A grab shell's rim needs tying into the side of its arm; please design the left-hand tie.

All positions are from the shell's hinge axis with the shell open, X outward and Z up. Left is as seen from outside the grab, so this tie is on the -Y side. The rim's edge is at X 1,923, Z 1,085, where the skin points inward and 18.5 degrees upward. The arm's side is flat and stands 120 mm from the middle plane; its top edge slopes at 36 degrees. A pin boss of 140 mm diameter sits at X 1,520, Z 1,040. With its retaining disc and bolt it projects to 145 mm from the middle plane, and its pin is drawn out sideways.

With the grab shut, the next shell pushes this side toward the arm with 30 kN; reckon on a third of that at the rim. Outdoor use, 120 a year.

The 10 kN comes across the shell toward the arm, so a plate welded along the arm's side takes it in its own plane. 8 mm S355 is ample, laser-cut and rolled.

I start it in line with the skin, so the rim has no kink: 130 mm straight, then a 600 mm radius through 54.5 degrees, which brings it parallel to the arm's top edge for a last 260 mm. That curve passes over the pin boss with about 31 mm to spare, and the pin can still come out sideways beneath it.

The free edge is a smooth sweep. The plate is about 380 mm wide at the rim and narrows to 30 mm at its inner end. A plate that stopped at full width would put a hard spot in the arm's side; this one hands its load over gradually.

The model, in CadQuery:

```python
"""Left gusset."""

import math
import cadquery as cq


def sin(degrees):
    return math.sin(math.radians(degrees))


def cos(degrees):
    return math.cos(math.radians(degrees))


def way(degrees):
    """The unit vector at that angle in a sketch."""
    return cq.Vector(cos(degrees), sin(degrees))


def turned(point, degrees):
    return way(degrees) * point.x + way(degrees + 90) * point.y


def bend(radius, heading, new_heading):
    """The step from start to end of an arc to the left."""
    return (way(heading + 90) - way(new_heading + 90)) * radius


HINGE_R = 600  # the shell's hinge axis, from the grab's centre line
SHUT_ANGLE = 77.5
HINGE_ABOVE_BOWL = 2845
BOWL_START = cq.Vector(25, 0)
BOWL_SLOPE = 11.5
BOWL_FLAT = 1200
BOWL_R = 1100
RIM_SLOPE = 84
ARM_W = 240
TOP_SLOPE = 36
GUSSET_T, GUSSET_FLAT, GUSSET_R, GUSSET_TAIL = 8, 130, 600, 260
GUSSET_EDGE = [(1990, 570), (1820, 395), (1690, 295), (1500, 205), (1300, 170), (1040, 150)]  # in plan
FAR = 6000

HINGE_IN_BOWL = cq.Vector(HINGE_R, HINGE_ABOVE_BOWL)
RIM = BOWL_START + way(BOWL_SLOPE) * BOWL_FLAT + bend(BOWL_R, BOWL_SLOPE, RIM_SLOPE)


def on_shell(bowl_point):
    return turned(bowl_point - HINGE_IN_BOWL, SHUT_ANGLE)


def make_right_gusset():
    """Carries the rim into the side of the arm, and runs out as a narrow flange past the pin boss."""
    plan = (
        cq.Workplane("XY")
        .spline(GUSSET_EDGE)
        .lineTo(GUSSET_EDGE[-1][0], ARM_W / 2)
        .lineTo(GUSSET_EDGE[0][0], ARM_W / 2)
        .close()
        .extrude(FAR)
    )

    # the space under the plate, trimmed to the plan
    heading, tail_heading = RIM_SLOPE + SHUT_ANGLE, TOP_SLOPE + 180
    start = on_shell(RIM) + way(heading + 90) * GUSSET_T
    under = (
        cq.Workplane("XZ")
        .moveTo(start.x, start.y)
        .polarLine(GUSSET_FLAT, heading)
        .tangentArcPoint(bend(GUSSET_R - GUSSET_T, heading, tail_heading), relative=True)
        .polarLine(GUSSET_TAIL, tail_heading)
        .close()
        .extrude(-FAR)
        .intersect(plan)
    )

    # the plate lies on its upper faces, with edges square to the plate
    return (
        under.faces()
        .filter(lambda face: face.normalAt().z > 0.5)
        .each(lambda face: face.thicken(GUSSET_T), combine=False)
        .combine()
    )


right_hand = make_right_gusset()

result = right_hand.mirror("XZ")
```
